- Carries a robot's head on its tilt axis; indoors, 20 a year.
- Datum: middle of the axis; x left, y back, z up.
- Neck yoke: inside the part, outer faces at x ±23.
- Bearings 8 x 19 x 6, from x ±26.5 outward. The right one has a flange, 22 x 1.5, at its inner end and locates the head; the left one must float.
- Friction brake: 32 washer, presses with 90 N on the right side at x -31.
- Head plate: at y -30, four M3 at x ±20, z 6 and 30.
- Servo posts: M3 on the left at x 31; y/z -20/7, -18/-11, 22/-8.
- Stop: a neck pin in a 14 mm sleeve passes the left side, 40 from the axis, 35° behind upright. Range 20° down to 50° up, stopped 2° later.
- Load at the stop: 370 N.

Bearings, brake and stop all need faces square to the axis, joined at the front by the face that holds the head. That is a U. I fold it from 3.04 mm S235, 62 wide outside, so that the right leg's inner face meets the bearing's flange and its outer face meets the brake.

Both bearing seats are reamed in one jig after folding, since bends alone wouldn't line them up. The left seat is 19.01, so the outer ring slides, and the right one is 18.99, a light press.

The stop is a notch in the left leg. Its flanks lie 2° past each end of the range, and the leg reaches back to y 48 to give the rear flank its metal. No separate stop piece is needed, and the 370 N goes straight into the leg's plane. The right leg has no such job and is cut down to little more than the brake's face.

The seven M3 holes are tapped in the sheet, six turns deep.

The model, in OpenSCAD:

```openscad
// Tilt cradle.

$fn = 96;
eps = 0.01;

BOTH = [1, -1];
PLATE = 3.04;
SEAT_PLAY = 0.01;
JOURNAL_PRESS = 0.01;
TILT_LIMITS = [-20, 50];
TILT_OVERRUN = 2;
YOKE_W = 32;
TILT_PIN_R = 40;
TILT_PIN_ANGLE = 35;
TILT_BUFFER = [14, 8, 8];
CRADLE_X = 31;
CRADLE_Y = -30;
CRADLE_BACK = 48;
CRADLE_ZS = [-16, 44];
NOTCH_R = 31;
CRADLE_LEG = [
    [CRADLE_Y - eps, CRADLE_ZS[0]], [27, CRADLE_ZS[0]], [CRADLE_BACK, 8],
    [CRADLE_BACK, 14], [-4, CRADLE_ZS[1]], [CRADLE_Y - eps, CRADLE_ZS[1]]
];
CRADLE_SCREWS = [for (x = BOTH, z = [6, 30]) [x * 20, z]];
TILT_BEARING = [8, 19, 6, 11.5];
TILT_SEATS = [TILT_BEARING[1] + SEAT_PLAY, TILT_BEARING[1] - JOURNAL_PRESS];
SERVO_POSTS = [[-20, 7], [-18, -11], [22, -8]];

function polar(r, angle) = r * [cos(angle), sin(angle)];

// A point on the notch's flank at one end of the range.
function flank(r, angle, s) = polar(r, angle) + polar(TILT_BUFFER[0] / 2, angle + s * 90);

// Rounds the outer corners.
module rounded(r) {
    offset(r = r) offset(delta = -r) children();
}

// Extrudes a YZ profile along x, from x = from.
module along_x(from, length) {
    translate([from, 0, 0]) rotate([90, 0, 90]) linear_extrude(length) children();
}

// The cross-section of the bent sheet, its legs running past the back.
module section() {
    difference() {
        rounded(2 * PLATE)
            translate([-CRADLE_X, CRADLE_Y])
                square([2 * CRADLE_X, CRADLE_BACK - CRADLE_Y + 10]);
        rounded(PLATE)
            translate([-CRADLE_X + PLATE, CRADLE_Y + PLATE])
                square([2 * (CRADLE_X - PLATE), CRADLE_BACK - CRADLE_Y + 20]);
    }
}

// The way of the yoke's pin through the cradle's left leg; its sleeve meets
// the two flanks just past the ends of the range.
module stop_notch() {
    low = 90 - TILT_PIN_ANGLE + TILT_LIMITS[0] - TILT_OVERRUN;
    high = 90 - TILT_PIN_ANGLE + TILT_LIMITS[1] + TILT_OVERRUN;
    rounded(4) polygon([
        flank(2 * TILT_PIN_R, low, -1), flank(NOTCH_R, low, -1),
        flank(NOTCH_R, high, 1), flank(2 * TILT_PIN_R, high, 1)
    ]);
}

difference() {
    intersection() {
        translate([0, 0, CRADLE_ZS[0] - eps])
            linear_extrude(CRADLE_ZS[1] - CRADLE_ZS[0] + 2 * eps) section();
        along_x(-CRADLE_X - eps, 2 * (CRADLE_X + eps)) polygon(CRADLE_LEG);
    }

    along_x(0, CRADLE_X + eps) stop_notch();

    // the right leg is only as large as the brake's face
    along_x(-CRADLE_X - eps, CRADLE_X + eps) polygon([
        [CRADLE_Y + 3 * PLATE, CRADLE_ZS[1]],
        [YOKE_W / 2 + 1, 10],
        [YOKE_W / 2 + 1, CRADLE_ZS[0] - eps],
        [CRADLE_BACK + eps, CRADLE_ZS[0] - eps],
        [CRADLE_BACK + eps, CRADLE_ZS[1] + eps],
        [CRADLE_Y + 3 * PLATE, CRADLE_ZS[1] + eps]
    ]);

    // bearing seats
    for (i = [0, 1])
        translate([BOTH[i] * (CRADLE_X - PLATE / 2), 0, 0])
            rotate([0, 90, 0])
                cylinder(d = TILT_SEATS[i], h = PLATE + 2 * eps, center = true);

    // servo posts
    along_x(CRADLE_X - PLATE - eps, PLATE + 2 * eps)
        for (p = SERVO_POSTS) translate(p) circle(d = 3);

    // screws through the face
    for (p = CRADLE_SCREWS)
        translate([p[0], CRADLE_Y - eps, p[1]])
            rotate([-90, 0, 0])
                cylinder(d = 3, h = 2 * PLATE);
}
```
